This piece sits on a pan servo's upright output and passes its turn to a corner block that carries a camera head. Measured from the shaft's axis and the top of the servo's tower, the 21-tooth, 4.8 mm spline is 3 mm high and tapped M2.5; the nylon horn supplied with it has a 7 mm hub and an arm 5.3 mm wide, and its top comes 3.9 mm up. The block is 7.6 mm wide and has a wedge-shaped socket, 4.8 mm wide at 8.3 mm from the axis and narrowing 12° a side, with a 2 mm screw coming in 3 mm up. Overhead, a second servo's ear swings on a 12.5 mm radius about a cross axis 17.7 mm up and 5.7 mm ahead. The piece must bear 0.18 N m about the shaft, as much about the cross axis from the second servo, and 6 N sideways 28.7 mm above the tower; 200 are made a year.

Spline teeth 0.25 mm deep are too fine to print with a 0.4 mm nozzle, so the hub takes the supplied horn in a pocket, with 0.1 mm a side for epoxy. The horn's arm, clipped flush with the hub's back end 6.5 mm from the axis, carries the torque.

The room overhead keeps the hub low: 3.4 mm of horn and a 1 mm roof make 4.4 mm. A 2.7 mm hole passes the centre screw, which needs a thin head.

The bar is 10.8 mm wide round the horn, leaving 1.8 mm walls at the bottom, and its flanks slope in to the block's 7.6 mm at the top. A wedge tenon stands 2.2 mm out of its end. Its flanks take the torque without play, and a 1.6 mm pilot along it receives the screw that draws the block home.

It is PLA, printed top down, so the pocket is open and the layers run along the tenon.

The part in build123d (millimetres):

```python
"""Hub. Its origin is on the shaft's axis, in the hub's underside, 0.5 mm above the servo's tower; x points to the block."""

import math
from build123d import *

BOND = 0.1  # line of epoxy
LEAD_IN = 0.3
SPLINE_H = 3
HORN_D = 7
HORN_WEB = 0.9
HORN_EDGE = 0.5
HORN_GAP = 0.5  # over the servo's tower
HORN_H = SPLINE_H - HORN_GAP + HORN_WEB
HORN_ARM_W, HORN_TAPER = 5.3, 4  # width at the axis, degrees a side
PILOT = 1.6
SHAFT_SCREW_CLEAR = 2.7
HUB_ROOF = 1  # over the horn
HUB_H = HORN_H + HUB_ROOF
HUB_W, HUB_BAND, HUB_BACK, HUB_END, HUB_CORNER = 10.8, 1.6, -6.5, 8.3, 1
ANGLE_W = 7.6
HUB_SCREW_Z = 2.5
TENON_W, TENON_END, TENON_TAPER, TENON_BEVEL = 4.8, 10.5, 12, 0.8  # a wedge without play: it carries both servos' torque between the block and the hub


def horn_outline(reach, play=0):
    """Hub and arm of a horn; the arm points to -x."""
    root = HORN_ARM_W / 2 + play
    tip = root - reach * math.tan(math.radians(HORN_TAPER))
    with BuildSketch(mode=Mode.PRIVATE) as outline:
        Circle(HORN_D / 2 + play)
        Polygon((0, -root), (0, root), (-reach - play, tip), (-reach - play, -tip), align=None)
    return outline.sketch


def horn_pocket(reach):
    """The room for a horn and its epoxy, from the horn's underside to its top."""
    with BuildPart(mode=Mode.PRIVATE) as pocket:
        extrude(horn_outline(reach, BOND), HORN_H)
        chamfer(pocket.edges().group_by(Axis.Z)[-1], HORN_EDGE)
    return pocket.part


def tenon(end, bottom):
    """The hub's wedge; its lower edges are bevelled, to clear a gusset in the block's socket."""
    tip = TENON_W / 2 - (end - HUB_END) * math.tan(math.radians(TENON_TAPER))
    with BuildPart(mode=Mode.PRIVATE) as wedge:
        with BuildSketch(Plane.XY.offset(bottom)):
            Polygon((HUB_END, -TENON_W / 2), (end, -tip), (end, tip), (HUB_END, TENON_W / 2), align=None)
        extrude(amount=HUB_H - bottom)
        chamfer(wedge.edges().group_by(Axis.Z)[0].sort_by(Axis.X)[1:3], TENON_BEVEL)
    return wedge.part


with BuildPart() as hub:
    with BuildSketch():
        with Locations(((HUB_END + HUB_BACK) / 2, 0)):
            RectangleRounded(HUB_END - HUB_BACK, HUB_W, HUB_CORNER)
    extrude(amount=HUB_H)
    with BuildSketch(Plane.YZ):
        half = [(HUB_W / 2, 0), (HUB_W / 2, HUB_BAND), (ANGLE_W / 2, HUB_H)]
        Polygon(*half, *[(-y, z) for y, z in reversed(half)], align=None)
    extrude(amount=HUB_END, both=True, mode=Mode.INTERSECT)
    add(tenon(TENON_END, 0))
    chamfer(hub.edges().group_by(Axis.X)[-1], LEAD_IN)
    add(horn_pocket(HORN_EDGE - HUB_BACK), mode=Mode.SUBTRACT)
    chamfer([e for e in hub.edges(Select.LAST).group_by(Axis.Z)[0] if abs(e.center().Y) < HORN_D / 2 and HUB_BACK < e.center().X < HORN_D], LEAD_IN)
    Hole(SHAFT_SCREW_CLEAR / 2)
    with Locations(Plane.YZ.offset(TENON_END)), Locations((0, HUB_SCREW_Z)):
        CounterSinkHole(PILOT / 2, PILOT / 2 + LEAD_IN, TENON_END, 90)

result = hub.part
```
